Six push buttons on a robot's connector plate must stay free of smoke and metal dust until someone opens their lid. The lid is flat steel, 168 × 24 mm with 6 mm corners, and needs a seal between it and the flat plate. From the lid's centre, the buttons lie at 12, 36 and 60 mm to each side and 1 mm below; they are 9 mm across, stand in 10 mm holes and end 0.5 mm under the plate's face. Three M4 thumb screws pass at the middle and 75 mm to each side, 2 mm above centre. They are tightened by hand only, and 400 seals are needed a year.

Thumb screws give little force, so the seal must be soft. The lid and the plate are both flat, so 1 mm is thick enough: NBR sheet, cut to the lid's outline. Laser cutting needs no die, which suits 400 a year.

I give each button its own 12 mm hole instead of one long window. The rubber between the holes then supports the lid along its whole length and keeps the strip from stretching while it is fitted. Each hole is 1 mm wider all round than the one in the plate, so squeezed rubber stays clear of the button. The screws pass through 4.5 mm holes. The narrowest web, between the middle screw and its neighbouring buttons, is still 4 mm.

The part in build123d (millimetres):

```python
"""Guard gasket. The lid's centre lies at x = 0, y = 145; y points up, and z from the lid to the plate."""

from collections import namedtuple
from math import acos, sin, tan
from build123d import *

Bolts = namedtuple("Bolts", "side at d length head face kind", defaults=("ISO4762",))  # head: under the heads; face: where the thread starts
CLEARANCE = {3: 3.4, 4: 4.5, 5: 5.5, 6: 6.6, 8: 9, 10: 11, 12: 13.5, 16: 18.5}


def shifted(corners, by):
    return [(u + by[0], v + by[1], *r) for u, v, *r in corners]


GASKET_T = 1
HOOD_REAR = -366
PANEL_T = 5
BRAKE_BOARD_AT = (0, 136)
BUTTONS = [(24 * k - 60, 8) for k in range(6)]
BUTTON_D = 9
GUARD, GUARD_T = (-84, 133, 84, 157), 3  # the lid that seals and guards the brake buttons
GUARD_BOLTS = Bolts("-X", [(y, 147) for y in (-75, 0, 75)], 4, 8, HOOD_REAR - PANEL_T - GASKET_T - GUARD_T, HOOD_REAR - PANEL_T, "DIN653")
CUT = Mode.SUBTRACT


def outline(corners):
    """A polygon; corners with a third number are rounded."""
    runs = []
    for before, corner, after in zip([corners[-1], *corners], corners, [*corners[1:], corners[0]]):
        here = Vector(corner[:2])
        if len(corner) == 2:
            runs.append([here])
            continue
        back, on = (Vector(before[:2]) - here).normalized(), (Vector(after[:2]) - here).normalized()
        half, r = acos(back.dot(on)) / 2, corner[2]
        runs.append([here + back * (r / tan(half)), here + (back + on).normalized() * (r / sin(half) - r), here + on * (r / tan(half))])
    edges = []
    for run, following in zip(runs, [*runs[1:], runs[0]]):
        edges += [Edge.make_three_point_arc(*run)] if len(run) == 3 else []
        edges.append(Edge.make_line(run[-1], following[0]))
    return Face(Wire(edges))


def box_corners(box, r=0):
    u0, v0, u1, v1 = box
    return [(u, v, r) if r else (u, v) for u, v in ((u0, v0), (u1, v0), (u1, v1), (u0, v1))]


def pierce(d, at):
    with Locations(*at):
        Circle(d / 2, mode=CUT)


def guard_outline():
    add(outline(box_corners(GUARD, 6)))
    pierce(CLEARANCE[GUARD_BOLTS.d], GUARD_BOLTS.at)


with BuildPart() as gasket:
    with BuildSketch():
        guard_outline()
        pierce(BUTTON_D + 3, shifted(BUTTONS, BRAKE_BOARD_AT))
    extrude(amount=GASKET_T)

result = gasket.part
```
